A mower's folded sheet-steel deck has two side skirts that carry overhung wheels, and near each end of the deck a tie must stop the skirts from bending in and out. Measured from the centreline and the deck's underside, the skirts' inner faces lie 293 mm to each side and reach 101 mm down, the inside fold has a 4 mm radius, and bolt heads on the skirts leave a lane 34 mm wide; one wheel can put a bending moment of 120 N m into the tie. The tie at the rear also anchors an M6 belt-tension screw on the centreline, 17 mm below the underside, pulling up to 400 N, all in wet clippings, and 1,000 ties are needed a year.

Against the wheels the tie has to be stiff in one plane only, so a flat plate on edge does the job: 3 mm S235, laser-cut, welded under the deck and coated with it.

At mid-span it is 40 mm deep. Its section modulus is 3 x 40² / 6 = 800 mm³, or 763 mm³ through the tension screw's hole, so 120 N m gives 157 MPa even without help from the deck, below the 235 MPa yield. Toward the skirts it deepens to 80 mm over a 100 mm taper, because there the moment must pass into thin sheet, and a long weld down the skirt spreads it.

The length is 585.4 mm, which leaves 0.3 mm at each end for the weld. The upper corners are cut off by 6 mm and so clear the deck's inside fold.

A 6.6 mm hole 17 mm down takes the tension screw. Its 400 N pulls square to the plate and bends it about the weld with 400 x 17 = 6,800 N mm. Spread over some 48 mm of plate, with a section modulus of 48 x 3² / 6 = 72 mm³, that gives 94 MPa. A stitch of weld at least 50 mm long must therefore lie over the hole, on both faces. Only the rear tie uses it, but one pattern serves both ends.

The part in CadQuery (millimetres):

```python
"""Cross member."""

import cadquery as cq

DECK_T = 4
DECK_W = 594
CROSS_T = 3
CROSS_END_H = 80
CROSS_MIDDLE_H = 40
CROSS_END_L, CROSS_TAPER_L, CROSS_CORNER, WELD_GAP = 38, 100, 6, 0.3
TENSION_DROP = 17
CLEAR = {3: 3.4, 4: 4.5, 5: 5.5, 6: 6.6, 8: 9, 10: 11}


def corners(y, z):
    """Selector of the edges along x at height z, from -y to y."""
    return cq.selectors.BoxSelector((-CROSS_T, -y - 1, z - 1), (CROSS_T, y + 1, z + 1))


# Ties the skirts together against the overhung wheels; origin on the deck's underside
end = DECK_W / 2 - DECK_T - WELD_GAP
knee = end - CROSS_END_L
half = [
    (end - CROSS_CORNER, 0),
    (end, -CROSS_CORNER),
    (end, -CROSS_END_H),
    (knee, -CROSS_END_H),
    (knee - CROSS_TAPER_L, -CROSS_MIDDLE_H),
]
member = (
    cq.Workplane("YZ")
    .polyline(half + [(-y, z) for y, z in half[::-1]])
    .close()
    .moveTo(0, -TENSION_DROP)
    .circle(CLEAR[6] / 2)  # the rear one takes the belt's tension screw
    .extrude(CROSS_T / 2, both=True)
)
member = member.edges("|X").edges(corners(knee, -CROSS_END_H)).fillet(20)
member = member.edges("|X").edges(corners(knee - CROSS_TAPER_L, -CROSS_MIDDLE_H)).fillet(60)

result = member
```
